One small link has to do two jobs on a toy truck. Both use cross axles, 4.8 mm across with 1.8 mm ribs, at −8, 0 and +8 mm on a straight line, and none of the axles may turn in it.

- As a cheek it is pressed on two pegs at −8 and 0, and carries the struts' pin at +8 with up to 28 N across its length. It stands between two struts whose faces are 4.2 mm apart.
- As a steering link it is pressed on a peg at 0. A track rod pulls at one end with up to 25 N, across its length, and a stop peg sits in the other. The rod pulls on a ball that hangs 8 mm below the link's middle plane.

It is pressed on and pulled off by hand, dry and indoors. Eight cheeks and four links make twelve a year.

Since no axle may turn, all three holes are cross-shaped, 0.05 mm tight, with a lead-in at both faces. The link then has no right or wrong way round. The struts leave 4.2 mm, so it is 3.8 mm thick. It is 7.4 mm wide with round ends, 23.4 mm long in all.

As a cheek it bends most at the middle peg: 28 × 8 = 224 N mm. Through that hole the section modulus is 3.8 × (7.4³ − 4.75³) / 12 / 3.7 = 25 mm³, hence 9 MPa. As a steering link it twists on its peg with 25 × 8 = 200 N mm. That puts 28 N on each of four ribs, about 10 MPa on their flanks. The low ball also tips it on the peg, with another 25 × 8 = 200 N mm. Between its lead-ins the hole grips over 3.2 mm, on walls 3.5 mm wide in all, so their edges bear 6 × 200 / (3.5 × 3.2²) = 33 MPa. With the twist, and 2 MPa from the pull itself, the worst corner bears about 45 MPa, against some 48 MPa that PA12 stands. PA12 is ample for the cheek; the steering link holds, but with little to spare. It is printed lying flat, so that each layer holds the whole outline.

The model, in build123d:

```python
"""Thin beam 3."""

import functools
import math
from build123d import *

P = 8  # stud and hole pitch
GAP = 0.1  # every element stays this far inside its grid cell
HOLE_D = 5.1  # the system's pin hole is 4.9, but a sintered axle needs 0.3 of play in it
SINK_D = 6.2
SINK = 0.8
BEAM_W, BEAM_T, THIN_T = 7.4, 7.8, 3.8
AXLE_D, RIB, RIB_ROOT = 4.8, 1.8, 0.45
GRIP = 0.05  # interference of studs, axles and friction pins: 1 % of strain
LEAD = 0.3  # lead-in chamfers


@functools.cache
def cross(less=0.0):
    """Section of a Technic cross axle; less is the grip of a hole for it."""
    with BuildSketch() as section:
        Rectangle(2 * AXLE_D, RIB - less)
        Rectangle(RIB - less, 2 * AXLE_D)
        fillet([corner for corner in section.vertices() if Vector(corner).length < RIB], RIB_ROOT)
        Circle((AXLE_D - less) / 2, mode=Mode.INTERSECT)
    return section.sketch


def turned(*points):
    """The solid that a profile of (radius, z) sweeps about Z."""
    with BuildPart() as part:
        with BuildSketch(Plane.XZ):
            with BuildLine():
                Polyline(*points, close=True)
            make_face()
        revolve(axis=Axis.Z)
    return part.part


@functools.cache
def pin_hole(length=BEAM_T, d=HOLE_D):
    """Technic pin hole along Z, counterbored at both ends."""
    half = [(0, length / 2 + GAP), (SINK_D / 2, length / 2 + GAP), (SINK_D / 2, length / 2 - SINK), (d / 2, length / 2 - SINK)]
    return turned(*half, *[(r, -z) for r, z in reversed(half)])


@functools.cache
def axle_socket(depth):
    """Technic axle hole from z = 0 up to its mouth, which has a lead-in all round."""
    mouth = Pos(0, 0, depth) * cross(GRIP - 2 * LEAD)
    with BuildPart() as part:
        extrude(cross(GRIP), amount=depth - LEAD)
        loft([Pos(0, 0, depth - LEAD) * cross(GRIP), mouth], ruled=True)
        extrude(mouth, amount=GAP)
    return part.part


@functools.cache
def axle_hole(length=BEAM_T):
    """Technic axle hole along Z, with a lead-in at both ends."""
    with BuildPart() as part:
        with Locations(Rot(0, 0, 0), Rot(180, 0, 0)):
            add(axle_socket(length / 2))
    return part.part


def liftarm(corners, keyed=(), thick=BEAM_T):
    """A beam through corners, with axle holes at keyed; a slanted leg has a slot in place of holes."""
    holes, webs, slots = set(corners), [], []
    with BuildPart() as part:
        for a, b in zip(corners, corners[1:]):
            run = Vector(b) - Vector(a)
            leg = Location((Vector(a) + run / 2) * P, math.degrees(math.atan2(run.Y, run.X)))
            with BuildSketch():
                with Locations(leg):
                    SlotCenterToCenter(run.length * P, BEAM_W)
            extrude(amount=thick / 2, both=True)
            if run.X and run.Y:
                slots.append((leg, run.length * P - 2 * P))
                continue
            steps = round(run.length)
            holes |= {(a[0] + k * round(run.X) // steps, a[1] + k * round(run.Y) // steps) for k in range(steps)}
            webs += [leg * Pos((k + 0.5 - steps / 2) * P, 0) for k in range(steps)]
        for leg, length in slots:
            with BuildSketch():
                with Locations(leg):
                    SlotCenterToCenter(length, HOLE_D)
            extrude(amount=thick, both=True, mode=Mode.SUBTRACT)
        if thick == BEAM_T:
            with Locations(*[web * Rot(flip, 0, 0) for web in webs for flip in (0, 180)]):
                add(waist_pocket(), mode=Mode.SUBTRACT)
        if plain := sorted(holes - set(keyed)):
            with Locations(*[(x * P, y * P) for x, y in plain]):
                add(pin_hole(thick), mode=Mode.SUBTRACT)
        if keyed:
            with Locations(*[(x * P, y * P) for x, y in keyed]):
                add(axle_hole(thick), mode=Mode.SUBTRACT)
    return part.part


@functools.cache
def waist_pocket():
    """The two small recesses that a beam has between one hole and the next."""
    with BuildPart() as part:
        with BuildSketch(Plane.XY.offset(BEAM_T / 2 + GAP)):
            for side in (-1, 1):
                Polygon(*[(-0.5, 1.3 * side), (0.5, 1.3 * side), (1.3, 2.7 * side), (-1.3, 2.7 * side)][::side], align=None)
        extrude(amount=-SINK - GAP, taper=3)
    return part.part


holes = 3
keyed = (-1, 0, 1)
thick = THIN_T

end = (holes - 1) / 2

result = liftarm([(-end, 0), (end, 0)], [(k, 0) for k in keyed], thick)
```
